A steel frame inside the arms of a serving robot holds its tray. It has to be fixed to the mast at whatever height it has found once the torso shell has settled, so the mast has no holes there. Two equal parts behind the mast, one above the other with 62 mm between their middles, pull the frame's shoulder plate against the mast's front. Design that part.

- **Mast:** square steel tube, 31.75 mm, wall 1.6 mm, corners rounded 3.5 mm.
- **Shoulder plate:** 9.53 mm steel, with a pair of M6 threads at each level, 22 mm left and right of the mast's middle.

The pair must hold 200 N downwards and 25 N m tipping forwards, without slipping over the years. The fitter works from behind, through an opening of 190 x 140 mm in the torso. Quantity: 1,200 a year.

A plain bar across the mast's back, with an M6 screw passing on each side, grips at any height. The holes are 44 mm apart to meet the threads, and the screws clear the tube by 3 mm.

Tightened to 2.5 N m, a screw pulls with 2.5 / (0.2 x 0.006) = 2.1 kN. Four press with 8.3 kN, and at a friction of 0.15 that holds 1.2 kN against the 200 N. The tipping moment changes the pull by 25 / 0.062 = 400 N a bar, a tenth of its 4.2 kN, so the joint stays closed.

The bar's thickness follows from bending. With the pressure spread over the mast, the middle sees 2,080 N x 14 mm = 29 N m. At 20 x 9.53 mm that is 97 MPa; a 5 mm bar would reach 350 MPa and yield.

S235 plate is laser-cut to 62 x 20 mm with 4 mm corners. The holes are drilled, and the bar is tumbled and zinc plated.

The model, in FreeCAD:

```python
"""Mast clamp. Its screws pass beside the mast, and are tightened to 2.5 N m: the four press with 8 kN, and hold 1.2 kN by friction.

Drawn from the middle of the face that lies on the mast: x points to the robot's left, y down and z to the rear."""

import FreeCAD as App
import Part
from FreeCAD import Vector

HEAVY = 9.53
M6 = 6.6
CLAMP_L = 62
CLAMP_W = 20
CLAMP_PITCH = 44


def both_sides(points):
    """The places on the left, then the same on the right."""
    return [(s * x, y) for s in (1, -1) for x, y in points]


def holes(shape, places, d):
    return shape.cut([Part.makeCylinder(d / 2, HEAVY + 2, Vector(x, y, -1)) for x, y in places])


clamp = Part.makeBox(CLAMP_L, CLAMP_W, HEAVY, Vector(-CLAMP_L / 2, -CLAMP_W / 2, 0))
clamp = clamp.makeFillet(4, [e for e in clamp.Edges if e.BoundBox.ZLength > HEAVY / 2])
clamp = holes(clamp, both_sides([(CLAMP_PITCH / 2, 0)]), M6)

result = clamp
Part.show(result)
```
